- Function: houses the cells and electronics of a table robot, behind its phone clamp.
- Datum: clamp centre on the mounting face, seen from behind; x right, y up, z rearward.
- Mounting: against a flat steel strip 26 mm wide. Two 3 mm pegs stand 1 mm out of it at (0, ±15). Two 2.2 x 13 mm screws enter from behind at (0, ±33.7) and need about 9.5 mm beyond this part's seat.
- Contents: a cell holder, 48 x 52 x 12.5 mm, and a board, 24 x 51.2 x 1.6 mm, with two 2.4 mm screw holes 35 mm apart, 4.5 mm from its right edge, the upper one 3.5 mm below its top edge. Its lower left corner is cut out for the battery plug, 10.5 mm wide and 8.2 mm high. The board needs 4 mm below and 6.3 mm above.
- An audio lead, 2.4 mm across, leaves downward at x = 14.2 and gets tugged.
- A lid closes the rear and is removed with a tool for each change of cells. It has a finger scoop over the board's switch, 14.4 mm wide and 13 mm long from the top edge at x = 19.9, 3.8 mm deep from this part's rim; the scoop's own walls and floor are 0.9 mm thick.
- Keep it shallow: its weight is high up. 100 a year.

Shallow means cells and board side by side. That gives a tray of 76 x 56.4 mm, 14.6 mm deep, with 1.2 mm walls: 13.4 mm inside for a 12.5 mm holder. I print it in PA12, with the bay open to the top, since its bosses and ears would need a costly mould.

The screws fall outside the tray, so ears 3.5 mm thick reach out to them from the upper and lower walls. That keeps the screwdriver clear of the electronics. One peg gets a round hole and the other a slot, which absorbs any error in their spacing.

Low stops, 2 mm high, place the holder while its glue sets. Two bosses and four rests carry the board 4.4 mm above the floor.

The lid is opened often, so its screws go into brass inserts in two 7 mm bosses. A notch 2 mm wide squeezes the audio lead by 0.4 mm, but that alone does not keep a tug off the solder. Squeezed by 17%, rubber of about 8 MPa presses with 1.3 MPa on at most 2 x 1.2 x 2.4 = 5.8 mm², which at a friction of 0.5 holds only 4 N. So a 2.5 mm cable tie is drawn tight round the lead just inside the wall. The tie cannot pass the notch, and takes the tug. The notch goes down 4 mm below the rim, which leaves 4 - 2.4 = 1.6 mm between lead and lid for the tie's strap, about 1.1 mm thick. The tie's head points down where the board is cut out, and the battery wires pass below it. A cut-out in the upper wall admits the scoop.

The part in OpenSCAD (millimetres):

```openscad
// Control box.

$fn = 96;
eps = 0.01;

DOWELS = [[0, -15], [0, 15]];
DOWEL_HOLE = 3.3;
DOWEL_SLOT = 1;
RIB = 1;
CRADLE_SCREWS = [[0, -33.7], [0, 33.7]];
BOSS_D = 4.8;
PILOT_D = 1.75;
CLEARANCE_D = 2.4;
BOX_W = 76;
BOX_L = 56.4;
BOX_Y = -3.1;
BOX_H = 14.6;
BOX_WALL = 1.2;
BOX_R = 2.5;
BOX_PLAY = 0.2;
EAR_H = 3.5;
EAR_D = 6;
LID_SCREWS = [[7.5, -33.9], [-7.5, 27.7]];
LID_BOSS_D = 7;
INSERT_D = 3.5;
LID_SCREW_L = 6;
HOLDER_W = 48;
HOLDER_L = 52;
HOLDER_AT = [HOLDER_W / 2 + BOX_PLAY + BOX_WALL - BOX_W / 2,
             BOX_Y + BOX_L / 2 - BOX_WALL - BOX_PLAY - HOLDER_L / 2];
BOARD_AT = [24.4, 2.5];
BOARD_Z = 5.6;
BOARD_HOLES = [[7.5, -17.5], [7.5, 17.5]];
BOARD_RESTS = [[-10.5, 19.5], [-10.5, -20], [0.5, -28.5], [10.5, -28.5]];
SCOOP_X = 19.9;
SCOOP_W = 14.4;
SCOOP_L = 13;
SCOOP_R = 3;
SCOOP_DEPTH = 3.8;  // its floor lies level with the switch's body
SCOOP_WALL = 0.9;
AUDIO_LEAD_D = 2.4;
SQUEEZE = 0.4;
AUDIO_X = 14.2;
AUDIO_NOTCH = 4;  // from the rim: the lead, and room under the lid for a cable tie round it


module box_outline(inset = 0) {
    translate([0, BOX_Y])
        offset(r = BOX_R - inset)
            square([BOX_W - 2 * BOX_R, BOX_L - 2 * BOX_R], center = true);
}

// Round-ended ears that reach from the box's upper and lower wall to each place.
module ears(places, d) {
    difference() {
        for (p = places)
            hull() {
                translate([p.x, BOX_Y + (p.y - BOX_Y) * 0.6]) circle(d = d);
                translate(p) circle(d = d);
            }
        box_outline(BOX_WALL / 2);
    }
}

// A fingertip's way to the switch, open through the upper wall.
module scoop(grow = 0) {
    translate([SCOOP_X, BOX_Y + BOX_L / 2])
        offset(r = SCOOP_R + grow)
            square([SCOOP_W - 2 * SCOOP_R, 2 * (SCOOP_L - SCOOP_R)], center = true);
}

// The inside of the box, rounded along its floor.
module room() {
    r = BOX_R - BOX_WALL;
    translate([0, BOX_Y, BOX_WALL])
        hull()
            for (x = [-1, 1], y = [-1, 1])
                translate([x * (BOX_W / 2 - BOX_R), y * (BOX_L / 2 - BOX_R), 0])
                    rotate_extrude()
                        polygon(concat(
                            [[0, 0]],
                            [for (a = [-90:7.5:0])
                                [r - BOX_PLAY + BOX_PLAY * cos(a), BOX_PLAY + BOX_PLAY * sin(a)]],
                            [[r, BOX_H], [0, BOX_H]]
                        ));
}

module shell() {
    difference() {
        union() {
            linear_extrude(BOX_H) box_outline();
            linear_extrude(EAR_H) ears(CRADLE_SCREWS, EAR_D);
            translate([0, 0, BOX_H - LID_SCREW_L - BOX_WALL])
                linear_extrude(LID_SCREW_L + BOX_WALL) ears(LID_SCREWS, LID_BOSS_D);
        }
        room();
    }
}

// Low stops beside and below the cells' holder
module holder_stops() {
    translate([HOLDER_AT.x, HOLDER_AT.y, BOX_WALL - eps])
        linear_extrude(2 + eps) {
            translate([HOLDER_W / 2 + BOX_PLAY, -HOLDER_L / 4])
                square([BOX_WALL, HOLDER_L / 2]);
            translate([-HOLDER_W / 4, -HOLDER_L / 2 - BOX_PLAY - 2])
                square([HOLDER_W / 2, 2]);
        }
}

// Bosses and rests for the board
module board_supports() {
    translate([BOARD_AT.x, BOARD_AT.y, BOX_WALL - eps])
        linear_extrude(BOARD_Z - BOX_WALL + eps) {
            for (p = BOARD_HOLES) translate(p) circle(d = BOSS_D);
            for (p = BOARD_RESTS) translate(p) circle(r = RIB + 0.2);
        }
}

difference() {
    union() {
        shell();
        holder_stops();
        board_supports();
    }

    for (p = CRADLE_SCREWS)
        translate([p.x, p.y, -eps]) cylinder(d = CLEARANCE_D, h = BOX_H);

    // A hole for the cradle's lower peg, and a slot for the upper
    translate([0, 0, -eps])
        linear_extrude(BOX_WALL + 2 * eps) {
            translate(DOWELS[0]) circle(d = DOWEL_HOLE);
            translate(DOWELS[1])
                hull()
                    for (y = [-1, 1])
                        translate([0, y * DOWEL_SLOT / 2]) circle(d = DOWEL_HOLE);
        }

    for (p = LID_SCREWS)
        translate([p.x, p.y, BOX_H - LID_SCREW_L])
            cylinder(d = INSERT_D, h = LID_SCREW_L + eps);

    for (p = BOARD_HOLES)
        translate([BOARD_AT.x + p.x, BOARD_AT.y + p.y, -eps])
            cylinder(d = PILOT_D, h = BOX_H);

    translate([0, 0, BOX_H - SCOOP_DEPTH - SCOOP_WALL - BOX_PLAY])
        linear_extrude(SCOOP_DEPTH + SCOOP_WALL + BOX_PLAY + eps)
            scoop(SCOOP_WALL + BOX_PLAY);

    // A notch grips the audio lead, and stops the cable tie that is drawn round it just inside the wall
    translate([AUDIO_X, BOX_Y - BOX_L / 2, BOX_H])
        cube([AUDIO_LEAD_D - SQUEEZE, 4 * BOX_WALL, 2 * AUDIO_NOTCH], center = true);
}
```
